A drone carries a locator beeper that is silent while its button is held in. This pin holds the button, and the user pulls it out downward before flight. Heights in mm, from the plane where the pin's handle ends.

- Two plastic guides have 5.15 bores: one from -0.6 to 3.5, its mouth widened to 5.9 over the first millimetre, the other from 22 to 24.5.
- The button meets the pin from the side at height 6.5. It is in when its tip is 2.5 from the pin's axis, and comes out 0.8 when freed.
- A nylon handle is moulded on below. Its hub is 7 across and 9 deep, and must neither slip off nor turn.
- The pin must stay in through handling, come out with one finger, and find its way back past the button by feel.
- 3,000 a year; outdoors.

Most of this pin is plain 5 mm bar, which runs in the 5.15 mm guides and holds the button at exactly 2.5 mm. So it is turned from 6061-T6 bar of that size, and most of its length needs no cut.

An O-ring keeps it in. The groove is 3.5 mm across and 1.3 mm wide, centred 1.8 mm up, inside the lower guide's straight bore. A ring of 1 mm section then has (5.15 - 3.5) / 2 = 0.825 mm of room and is squeezed by 17%: enough to hold the pin and its handle, about 3 g, and little for a finger.

The upper end tapers over 2.2 mm to a 2.6 mm tip. That cone finds the guides and pushes the button aside on the way in.

Below, a 3 mm stub, 7 mm long, is knurled, so the nylon can neither slip nor turn. It leaves 2 mm of nylon round it and at its end.

The part in build123d (millimetres):

```python
"""Pull pin. Its cone leads it into the guides and presses the button in."""

from build123d import *

SIDES = (-1, 1)
PIN_D = 5
PIN_L = 34
PIN_TIP, PIN_NOSE = 2.6, 2.2
PIN_STUB, PIN_STUB_L = 3, 7  # knurled, and the handle is moulded over it
O_GROOVE = 3.5
O_GROOVE_W = 1.3
O_RING_AT = 1.8


def pin_profile():
    """Radius and height from the shoulder at which the handle's hub ends."""
    r, stub, groove = PIN_D / 2, PIN_STUB / 2, [O_RING_AT + s * O_GROOVE_W / 2 for s in SIDES]
    return [(stub - 0.3, -PIN_STUB_L), (stub, 0.3 - PIN_STUB_L), (stub, 0), (r, 0), (r, groove[0]), (O_GROOVE / 2, groove[0]), (O_GROOVE / 2, groove[1]), (r, groove[1]),
            (r, PIN_L - PIN_NOSE), (PIN_TIP / 2, PIN_L)]


with BuildPart() as pin:
    with BuildSketch(Plane.XZ):
        Polygon((0, -PIN_STUB_L), *pin_profile(), (0, PIN_L), align=None)
    revolve(axis=Axis.Z)

result = pin.part
```
